Round the mouth of a vacuum oven's chamber, this part carries the rubber gasket that a glass pane closes on.
- Datum: the middle of the sealing face; y back.
- Behind it, from y 5, is a welded sheet shell, 228 square inside with R8 corners and 233 outside.
- The gasket hooks round an edge 264 square with R26 corners, 5 thick, and reaches 8 inward behind it. A rib on it, 4 wide and 2.5 high, runs on a 240 square. It must keep the rubber in place as heat makes it grow.
- The pane presses on a bead over that rib: 0.101 N/mm² x 240² = 5.8 kN.
- A frame with an opening 268 square must pass over from the front.
- The face must be flat once the whole chamber has been joined, since the springs that start the seal give only 74 N.
- It gets to nearly 200 °C. 400 a year.

The seal starts with 74 N round almost a metre of gasket, so a warped face would leak before the air could press it shut. Welding warps any thin ring. The answer is to machine last: the ring is laser cut from 6 mm stainless 304 plate, TIG welded to the shell, and only then faced to 5 and grooved. That last millimetre removes the distortion.

The opening is 228 square, to meet the shell. The outer edge, 264 square, stands 15.5 proud of the shell. The gasket's lip takes 8 of that and 7.5 is left for the weld. It also leaves 2 all round inside the frame's opening.

The groove is 4 wide and 2.5 deep, on the 240 square, and holds the rib as the rubber grows. It halves the ring's thickness right under the bead, but the load there is only 5800 / 936 = 6.2 N/mm. With 2 mm of lever that makes 6.2 x 2 / (2.5² / 6) = 12 MPa.

The part in build123d (millimetres):

```python
"""Chamber flange."""

from build123d import *

BORE = 228
BORE_R = 8
FLANGE_W, FLANGE_T = 264, 5  # faced from plate of 6 on the welded chamber
BEAD_W = 240
GROOVE_W, GROOVE_DEPTH = 4, 2.5  # in the flange, for the rib behind the bead


def across(y):
    """The x, z plane at depth y; its normal points to the front."""
    return Plane.XZ.offset(-y)


def mouth_ring(y, outside, inside=0):
    """A square or square ring whose corners are concentric with the chamber's."""
    with BuildSketch(across(y)) as sketch:
        RectangleRounded(outside, outside, BORE_R + (outside - BORE) / 2)
        if inside:
            RectangleRounded(inside, inside, BORE_R + (inside - BORE) / 2, mode=Mode.SUBTRACT)
    return sketch.sketch


with BuildPart() as part:
    extrude(mouth_ring(0, FLANGE_W, BORE), -FLANGE_T)
    extrude(mouth_ring(0, BEAD_W + GROOVE_W, BEAD_W - GROOVE_W), -GROOVE_DEPTH, mode=Mode.SUBTRACT)

result = part.part
```
